The rear torso cover of a standing show figure hides the electronics and must come off for service. The datum is the neck axis at the stand's top: y to the rear, z up.

- Spine: a flat rear face at y = 40, with M4 threads at z = 1,130 and 1,293.
- Front cover: meets this one at y = −5. It takes 2.9 mm screws at x = ±86, z = 1,125 and x = ±62, z = 1,404.
- Hips: 234 mm wide at z = 1,090, reaching y = 66.
- Shoulders: the arm caps start at x = ±109.5. Parts sweeping 85 mm in diameter pass the flanks at y = 25, z = 1,358. The outermost is each arm's cable guide, which points straight up while the arm hangs.
- Loudspeaker: 52 mm square, with holes on a 42 mm square, facing the rear at y = 75, z = 1,255.
- A neck collar of 94 mm inside diameter, centred at y = 2, z = 1,431 and tilted 8° forward, fits on top. Two studs pin it, 9 mm up and 12° to either side of the rear.
- A long wig hangs over the whole back, down to about z = 1,110.

The boards inside need air. Make 60 a year.

A sculpted back with posts, grille and neck ring in one piece suits sintered PA12. The wall is 3.5 mm, and 2.5 mm on the flat flanks.

Two 18 mm posts reach the spine and carry the shell. The M4 heads sit in wells with 6 mm floors, so the screws stay short. Four more wells take the screws to the front cover, through 3 mm floors.

The flanks are flat at x = ±108, 1.5 mm inside the arm caps. Their 88 mm openings clear the sweeping parts by 1.5 mm all round.

For service, the back comes off to the rear while the arms hang. Round openings alone would narrow to 64 mm at the seam and end 32 mm above the shoulder axis. The cable guides stand 42 mm above it and would catch by 10 mm. So a notch runs from each opening forward to the seam, up to 43.5 mm above the axis, and the guides pass under its edge with 1.5 mm to spare.

The shell's part of the neck ring is 93.9 mm in diameter, so the collar slips over it. Two inner posts take the studs.

Behind the loudspeaker, ten slots of 13 × 4 mm let out both sound and warm air. Five 6 mm holes at z = 1,112 let cool air in below the boards. Whether that is enough is to be tested, with the wig on.

CAD program (FreeCAD, mm):

```python
"""Back shell."""

import math
import FreeCAD as App
import Part
from FreeCAD import Vector

CLEAR = {2: 2.4, 2.5: 2.9, 3: 3.4, 4: 4.5, 5: 5.5, 6: 6.6, 8: 9}  # ISO 273 medium
PILOT = 2.3
SHOULDER_Z = 1358
SPINE = 30
SPINE_Y = 25
BACK_SCREWS = (1130, 1293)
WAIST_Z = 1090
ARMHOLE_X = 108
ARMHOLE_D = 88
ARMHOLE_DEPTH = 30
NOTCH_H = 43.5  # above the shoulder axis, where the cable guides stand 42 high
SHELL = 3.5
SIDE_SEAM_Y = -5
TORSO = ((1090, 0, 117, -101, 66, 2.3, 0), (1140, 0, 117, -104, 67, 2.3, 0), (1190, 0, 117, -109, 76, 2.4, 2), (1240, 0, 117, -113, 87, 2.4, 6),
         (1290, 0, 119, -108, 94, 2.4, 13), (1330, 0, 124, -95, 96, 2.3, 19), (1370, 0, 128, -77, 92, 2.3, 20), (1395, 0, 124, -64, 85, 2.3, 17),
         (1410, 0, 109, -57, 78, 2.2, 14), (1422, 0, 80, -51, 67, 2.1, 9), (1432, 0, 54, -45, 59, 2, 2), (1440, 0, 39, -37, 52, 2, 0))
CUP_X, CUP_Y, CUP_Z, CUP_R, CUP_RISE = 66, -100, 1234, 63, 100
SHELL_SCREWS = [(x * side, z) for x, z in ((86, 1125), (62, 1404)) for side in (-1, 1)]
SPEAKER_PITCH = 42
SPEAKER_Y = 75
SPEAKER_Z = 1255
STUD_BITE = 8
COLLAR_R = 47
COLLAR = App.Placement(Vector(0, 2, 1431), App.Rotation(Vector(1, 0, 0), 8))


def slopes(rows):
    rates = [[(v - u) / (b[0] - a[0]) for u, v in zip(a, b)] for a, b in zip(rows, rows[1:])]
    return [rates[0], *([2 * p * q / (p + q) if p * q > 0 else 0 for p, q in zip(a, b)] for a, b in zip(rates, rates[1:])), rates[-1]]


TORSO_SLOPES = slopes(TORSO)


def row_at(rows, rates, level):
    """The sizes at a level, on curves through the rows that never overshoot them, and run straight on past the ends."""
    inside = min(max(level, rows[0][0]), rows[-1][0])
    k = min(sum(r[0] <= inside for r in rows), len(rows) - 1) - 1
    h = rows[k + 1][0] - rows[k][0]
    t = (inside - rows[k][0]) / h
    return [(1 + 2 * t) * (1 - t) ** 2 * a + t * (1 - t) ** 2 * h * p + t * t * (3 - 2 * t) * b + t * t * (t - 1) * h * q + (level - inside) * (q if t else p)
            for a, b, p, q in zip(rows[k], rows[k + 1], rates[k], rates[k + 1])][1:]


def sin(angle):
    return math.sin(math.radians(angle))


def cos(angle):
    return math.cos(math.radians(angle))


def polar(radius, angle):
    return radius * cos(angle), radius * sin(angle)


def spaced(first, last, steps):
    return [first + (last - first) * k / steps for k in range(steps + 1)]


def all_round(count, front=1.0):
    """Turns once round; front under 1 crowds them toward the front."""
    return [180 * (front * u + (1 - front) * u ** 3) for u in spaced(-1, 1, count)[:-1]]


def blend(a, b, width):
    """The larger of two sizes, with the corner between them rounded."""
    return max(a, b) + max(width - abs(a - b), 0) ** 3 / (6 * width ** 2)


def oval(turn, x, half, front, back, fullness, drawn_back=0):
    reach = (abs(sin(turn)) ** fullness + abs(cos(turn)) ** fullness) ** (-1 / fullness)
    across, along = reach * sin(turn), reach * cos(turn)
    return x + half * across, (front + back) / 2 - (back - front) / 2 * along + drawn_back * across ** 2


def normal(skin, level, turn):
    u = [a - b for a, b in zip(skin(level, turn + 0.5), skin(level, turn - 0.5))]
    v = [a - b for a, b in zip(skin(level + 0.8, turn), skin(level - 0.8, turn))]
    n = [u[1] * v[2] - u[2] * v[1], u[2] * v[0] - u[0] * v[2], u[0] * v[1] - u[1] * v[0]]
    length = math.sqrt(sum(c * c for c in n))
    return tuple(c / length for c in n)


def lifted(skin, by):
    return lambda level, turn: tuple(p + by * n for p, n in zip(skin(level, turn), normal(skin, level, turn)))


def flat_ends(rings):
    """The first and last ring of points pressed flat, so that a loft can be capped there."""
    for k in (0, -1):
        points = rings[k]
        centre = Vector()
        for p in points:
            centre = centre + p
        centre = centre * (1 / len(points))
        up = Vector()
        for a, b in zip(points, points[1:] + points[:1]):
            up = up + (a - centre).cross(b - centre)
        up.normalize()
        rings[k] = [p - up * ((p - centre).dot(up)) for p in points]
    return rings


def closed_curve(points):
    spline = Part.BSplineCurve()
    spline.interpolate(Points=points, PeriodicFlag=True, Parameters=[float(k) for k in range(len(points) + 1)])
    return spline.toShape()


def body(skin, levels, turns):
    """The solid inside a skin, smooth all round."""
    rings = flat_ends([[Vector(*skin(level, turn)) for turn in turns] for level in levels])
    return Part.makeLoft([Part.Wire([closed_curve(ring)]) for ring in rings], True, False, False, 8)


def torso_skin(z, turn):
    """The rib cage, swelling into two round cups."""
    x, y = oval(turn, *row_at(TORSO, TORSO_SLOPES, z))
    reach = math.hypot(x, y)
    above = max(z - CUP_Z, 0) / CUP_RISE
    cup_y = CUP_Y + 34 * above ** 2
    along = (abs(x) * CUP_X + y * cup_y) / reach
    chord = CUP_R ** 2 * (1 - above ** 2) - min(z - CUP_Z, 0) ** 2 - (CUP_X ** 2 + cup_y ** 2 - along ** 2)
    cup = along + (math.sqrt(chord) if chord > 900 else 15 + chord / 60)
    swell = blend(reach, cup, 32 + 60 * above ** 2) / reach
    return x * swell, y * swell, z


TORSO_LEVELS = (*spaced(WAIST_Z, 1150, 5)[:-1], *spaced(1150, 1395, 35)[:-1], *spaced(1395, 1440, 12))
TORSO_TURNS = tuple(all_round(84, 0.6))


def boss(d, low, high, places):
    """Cylinders along z of each place."""
    cylinders = []
    for place in places:
        cylinder = Part.makeCylinder(d / 2, high - low, Vector(0, 0, low))
        cylinder.Placement = place
        cylinders.append(cylinder)
    return cylinders


def block(x, y, z):
    """A box between two values on each axis."""
    return Part.makeBox(*(abs(b - a) for a, b in (x, y, z)), Vector(min(x), min(y), min(z)))


def prism(points, low, high):
    """An outline in x and z, extruded between two values of y."""
    corners = [Vector(x, low, z) for x, z in points]
    return Part.Face(Part.makePolygon(corners + corners[:1])).extrude(Vector(0, high - low, 0))


def frame(origin, z, x):
    z, x = Vector(*z), Vector(*x)
    return App.Placement(Vector(*origin), App.Rotation(x, z.cross(x), z, "ZXY"))


def along_y(points, y=0):
    return [frame((x, y, z), (0, 1, 0), (1, 0, 0)) for x, z in points]


def hole_square(wide, about=(0, 0)):
    return [(about[0] + i * wide / 2, about[1] + j * wide / 2) for i in (-1, 1) for j in (-1, 1)]


def on_collar(turn, z, height):
    return frame((*polar(COLLAR_R + height, turn - 90), z), (*polar(1, turn - 90), 0), (*polar(1, turn), 0))


def above_collar(height):
    """Everything above a height over the collar's plane."""
    box = Part.makeBox(400, 400, 200, Vector(-200, -200, height))
    box.Placement = COLLAR
    return box


SPEAKER_HOLES = along_y(hole_square(SPEAKER_PITCH, (0, SPEAKER_Z)), SPEAKER_Y)
COLLAR_STUDS = ((-168, 9), (168, 9))
STUD_PLACES = [COLLAR * on_collar(*at, 0) for at in COLLAR_STUDS]


def torso_shell():
    flank = [(ARMHOLE_X + 30, 1000), (ARMHOLE_X, 1303), (ARMHOLE_X, 1500), (200, 1500), (200, 1000)]  # the arm swings past this face

    room = body(lifted(torso_skin, -SHELL), (WAIST_Z - 8, *TORSO_LEVELS[1:]), TORSO_TURNS)
    for way in (1, -1):
        room = room.cut(prism([(way * (x - 2.5), z) for x, z in flank], -60, 150))
    room = room.cut(boss(11, SIDE_SEAM_Y - 14, 150, along_y(SHELL_SCREWS)))
    room = room.cut(boss(18, SPINE_Y + SPINE / 2, 150, along_y([(0, z) for z in BACK_SCREWS])))
    room = room.cut(boss(8, 0, 50, SPEAKER_HOLES))
    room = room.cut(above_collar(-5))

    shell = body(torso_skin, TORSO_LEVELS, TORSO_TURNS)
    for way in (1, -1):
        shell = shell.cut(prism([(way * x, z) for x, z in flank], -56, 150))
    shell = shell.cut(above_collar(-0.2))
    shell = shell.cut(room)

    # round faces start at the front, which is cut away at the side seam
    ring = [COLLAR * App.Placement(Vector(), App.Rotation(Vector(0, 0, 1), -90))]
    shell = shell.fuse(boss(2 * COLLAR_R - 0.1, -0.2, 18, ring))
    shell = shell.cut(boss(2 * COLLAR_R - 7, -5.5, 18, ring))
    shell = shell.fuse(boss(7, -STUD_BITE - 2, -2, STUD_PLACES))
    for way in (1, -1):  # through the flanks only, short of the upper screw wells
        armhole = frame((0, SPINE_Y, SHOULDER_Z), (way, 0, 0), (0, -1, 0))
        shell = shell.cut(boss(ARMHOLE_D, ARMHOLE_X - ARMHOLE_DEPTH, 200, [armhole]))
    return shell


shell = torso_shell()
shell = shell.cut(block((-200, 200), (-300, SIDE_SEAM_Y), (1000, 1600)))
for way in (1, -1):  # from armhole to seam, so that the back comes off past the cable guides
    shell = shell.cut(block((way * (ARMHOLE_X - ARMHOLE_DEPTH), way * 200), (SIDE_SEAM_Y - 1, SPINE_Y), (SHOULDER_Z, SHOULDER_Z + NOTCH_H)))
for d, head, floor, places in ((3, 6.5, 3, along_y(SHELL_SCREWS, SIDE_SEAM_Y)), (4, 9, 6, along_y([(0, z) for z in BACK_SCREWS], SPINE_Y + SPINE / 2))):
    shell = shell.cut(boss(CLEAR[d], 0, floor, places))
    shell = shell.cut(boss(head, floor, 100, places))
shell = shell.cut(boss(PILOT, 0, 9.3, SPEAKER_HOLES))
shell = shell.cut([Part.makeBox(13, 38, 4, Vector(x - 6.5, SPEAKER_Y + 1, SPEAKER_Z + z - 2))
                   for x in (-9, 9) for z in (-14, -7, 0, 7, 14)])  # sound and warm air leave here
shell = shell.cut(boss(6, 45, 100, along_y([(x, 1112) for x in range(20, 61, 10)])))  # air inlet
shell = shell.cut(boss(PILOT, -STUD_BITE - 3, 1, STUD_PLACES))

result = shell
Part.show(result)
```
